Job: hold an inductive sensor in the end wall of a pump's air chamber, so that the sensor can be changed without opening the chamber.

Measured along the axis, in mm:
- End wall: 35 thick, tapped M20 x 1.5 right through
- Sealing washer under the holder's shoulder: 26 outside, 1.7 thick when squeezed
- Moving hub: comes within 2 of the wall's inner face; its steel target lies 1.5 below the hub's surface
- Sensor: M12 x 1, 60 long, with a plain nose 10.5 x 6; it detects steel at 10 and must do so before the end of the stroke
- Lock nut for the sensor: 4 thick, outside

Air at 7 bar inside, acid vapour outside; the pump works from 5 to 100 °C; 600 a year.

The inner end is shut, so the chamber stays closed when the sensor comes out. The sensor reads through a 2.5 mm skin. At 7 bar across the 11 mm hole, that skin sees 0.75 x 0.7 x (5.5/2.5)² = 2.5 MPa. PP yields at about 30 when cool but at only about 10 at 100 °C, and creeps under less, so a 1.5 skin, at 0.75 x 0.7 x (5.5/1.5)² = 7 MPa, would be too thin for a hot pump.

The threaded stub is 36.7 long, wall plus washer, and ends flush with the inner face. With the sensor 0.5 off the skin, the target comes to 2 + 1.5 + 2.5 + 0.5 = 6.5, so the signal arrives 3.5 before the end.

Outside, a 25 mm head presses on the washer. It is 21 long, which leaves 5.3 of the sensor standing out for the lock nut. The M12 thread lies from 24 to 52 deep, behind a plain 12.5 mouth.

The head has two milled flats, 22 across, over its outer 12. On a plain round head, a spanner could neither tighten it on the washer nor hold it while the lock nut is turned, and a holder that turns with the nut opens the chamber.

PP is an insulator, so it does not disturb the sensor, and the vapour does not harm it. Turned from rod.

CAD program (OpenSCAD, mm):

```openscad
// Sensor holder. Shut at its inner end: the sensor reads through the skin and no air gets out.

$fn = 96;

HOLDER_THREAD = [20, 1.5];  // M20x1.5
M12_FINE = [12, 1];
SKIN = 2.5;  // 1.5 would be too thin for 7 bar in a hot pump
HEAD_L = 78;
BOSS_Z = 43;
WASHER_T = 1.7;
HOLDER_D = 25;
HOLDER_L = 21;
HOLDER_STUB = HEAD_L - BOSS_Z + WASHER_T;
HOLDER_MOUTH_D = 12.5;
HOLDER_MOUTH_L = 24;
HOLDER_TAPPED = 52;
HOLDER_FLATS = 22;  // across flats, for a spanner
HOLDER_FLATS_L = 12;
CHAMFER = 1;
eps = 0.01;

// Diameter of the hole that a thread is cut into.
function core(thread) = thread[0] - thread[1];

module rod(d, z0, z1) {
    translate([0, 0, z0])
        cylinder(d = d, h = z1 - z0);
}

// Body of revolution: the threaded stub below z = 0, the head above it.
module body() {
    rotate_extrude()
        polygon([
            [0, -HOLDER_STUB],
            [HOLDER_THREAD[0] / 2 - CHAMFER, -HOLDER_STUB],
            [HOLDER_THREAD[0] / 2, -HOLDER_STUB + CHAMFER],
            [HOLDER_THREAD[0] / 2, 0],
            [HOLDER_D / 2, 0],
            [HOLDER_D / 2, HOLDER_L - CHAMFER],
            [HOLDER_D / 2 - CHAMFER, HOLDER_L],
            [0, HOLDER_L]
        ]);
}

difference() {
    body();
    rod(core(M12_FINE), -HOLDER_STUB + SKIN, HOLDER_L + eps);
    rod(M12_FINE[0], HOLDER_L - HOLDER_TAPPED, HOLDER_L + eps);
    rod(HOLDER_MOUTH_D, HOLDER_L - HOLDER_MOUTH_L, HOLDER_L + eps);
    // Two flats on the outer part of the head
    for (a = [0, 180])
        rotate([0, 0, a])
            translate([HOLDER_FLATS / 2, -HOLDER_D / 2, HOLDER_L - HOLDER_FLATS_L])
                cube([HOLDER_D, HOLDER_D, HOLDER_FLATS_L + eps]);
}
```
